- One small wheel for two jobs on a floor-cleaning robot. Two carry the trailing squeegee at the right height; two catch the machine when someone pulls it over backward.
- Each turns on a fixed stainless sleeve, 11.96 mm in diameter and 16 mm long, between a steel sheet and an 18 mm flange.
- Squeegee: the sleeve's axis is 20 mm above the floor, adjustable by 3 mm each way. About 25 N a wheel, at 1.2 m/s, for hours.
- Catching: the axis is 45 mm above the floor, and the wheel must hang at least 20 mm clear of it. Up to 470 N a wheel, briefly.
- Water, cleaning agents and grit; nobody will grease it.
- It must not mark light floors.
- Four per machine, 6,000 a year.

The wheel has to run wet and without grease, so it is acetal, which slides on the stainless sleeve by itself. No bearing can rust and no bush has to be pressed in.

The squeegee's axis height sets the diameter: 40 mm. In the catching position that leaves 25 mm over the floor. The bore is 12.1 mm, a running fit. The width is 15.6 mm, so the wheel has 0.4 mm of side play on its sleeve.

The worst load is 470 N: over 12 × 15.6 mm that is about 2.5 MPa, and only for moments. Rolling with 25 N, the pressure is 0.13 MPa at 0.36 m/s in the bore, which is light duty. Both rims are rounded by 2 mm, so that the wheel climbs floor joints and doesn't cut into soft floors. The plain profile is turned from rod.

The model, in CadQuery:

```python
"""Support wheel, drawn lying flat: its axis is z, and z = 0 is the face toward the steel sheet."""

import cadquery as cq

SLEEVE_D = 12
SUPPORT_D = 40
SUPPORT_W = 15.6

wheel = (
    cq.Workplane("XY")
    .circle(SUPPORT_D / 2)
    .circle(SLEEVE_D / 2 + 0.05)
    .extrude(SUPPORT_W)
    .edges(cq.selectors.RadiusNthSelector(-1))
    .fillet(2)
)

result = wheel
```
